Closes the back of a robot's moving head, behind a motor and belt.

- Datum: screw axis at the head's foot; x right, y to the rear, z up.
- The head's outer rear plane is y = 97. The side covers' inner faces are at x = −64.5 and 53.5.
- The motor reaches back to y = 90.5 and down to z = 76.
- A top cover lies above, its underside at z = 218.5. Its M3 screws come down at x = −54 and 43, y = 85, and need threads here.
- A block in front of the cover has M3 threads at x = ±8, z = 188, in its rear face at y = 95.5.
- The motor runs on 220 V, so the cover must be earthed. The block is earthed, and its face and threads are bare metal.
- The head travels over a fixed bridge cover whose top is at z = 65.
- No load but handling; it moves at 500 mm/s, so mass counts.
- 150 a year.

One bend is enough: an upright panel with a 19 mm flange turned forward under the top cover. It is laser-cut and folded from 1.52 mm aluminium sheet, which saves moving mass compared with steel, and powder coated. On the outer face a 7 mm spot round each of the two 3.4 mm holes is masked from the coat, so that the screw heads sit on bare metal and earth the panel through the block.

The panel runs from z = 68 to 218.5. Its lower edge covers the motor's end by 8 mm and passes 3 mm above the bridge cover. Its inner face stays 5 mm behind the motor.

Width is 117.4 mm, which leaves 0.3 mm at each side cover for coating and bending errors.

Sheet this thin holds no useful M3 thread, so the flange has holes for two clinch nuts that take the top cover's screws. Two plain 3.4 mm holes fix the panel to the block in front of it.

The part in FreeCAD (millimetres):

```python
"""Head rear cover."""

import math

import FreeCAD as App
import Part
from FreeCAD import Vector

FRONT = Vector(0, -1, 0)
DOWN = Vector(0, 0, -1)


def both(v):
    return (-v, v)


def grid(xs, ys, zs):
    """Every point that these coordinates make."""
    xs, ys, zs = ([v] if isinstance(v, (int, float)) else v for v in (xs, ys, zs))
    return [Vector(x, y, z) for x in xs for y in ys for z in zs]


SHEET = 1.52
BEND_R = 2
CLEAR = {3: 3.4, 4: 4.5, 5: 5.5, 6: 6.6, 8: 9, 10: 11}
CLINCH = {3: (4.2, 6.3, 1.5), 4: (5.4, 7.9, 2)}  # hole, body, height
HEAD_X, HEAD_Y, HEAD_H, HEAD_STEP = (-66, 55), (-27, 97), 220, (33, 68)
COVER_TOP_SCREWS, COVER_REAR_SCREWS = grid((-54, 43), HEAD_Y[1] - 12, HEAD_H), grid(both(8), HEAD_Y[1], 188)


def holes(shape, points, way, d, depth):
    return shape.cut([Part.makeCylinder(d / 2, depth, p, way) for p in points])


def folded(x, path, length, t=SHEET, r=BEND_R):
    """Bent sheet: one face follows the path, and the metal lies to its left."""
    (y, bottom), (_, top), (front, _) = path
    cy, cz = y - t - r, top - t - r  # centre of the bend

    def bend(radius):
        k = radius * math.sqrt(0.5)
        return Part.Arc(Vector(x, cy + radius, cz), Vector(x, cy + k, cz + k), Vector(x, cy, cz + radius)).toShape()

    def line(a, b):
        return Part.LineSegment(Vector(x, *a), Vector(x, *b)).toShape()

    outline = Part.Wire([
        line((y, bottom), (y, cz)),
        bend(r + t),
        line((cy, top), (front, top)),
        line((front, top), (front, top - t)),
        line((front, top - t), (cy, top - t)),
        bend(r),
        line((y - t, cz), (y - t, bottom)),
        line((y - t, bottom), (y, bottom)),
    ])
    return Part.Face(outline).extrude(Vector(length, 0, 0))


rear, top = HEAD_Y[1], HEAD_H - SHEET
left, right = HEAD_X[0] + SHEET + 0.3, HEAD_X[1] - SHEET - 0.3
cover = folded(left, [(rear, HEAD_STEP[1]), (rear, top), (rear - 19, top)], right - left)
cover = holes(cover, COVER_TOP_SCREWS, DOWN, CLINCH[3][0], 2 * SHEET)
cover = holes(cover, COVER_REAR_SCREWS, FRONT, CLEAR[3], SHEET)

result = cover
Part.show(result)
```
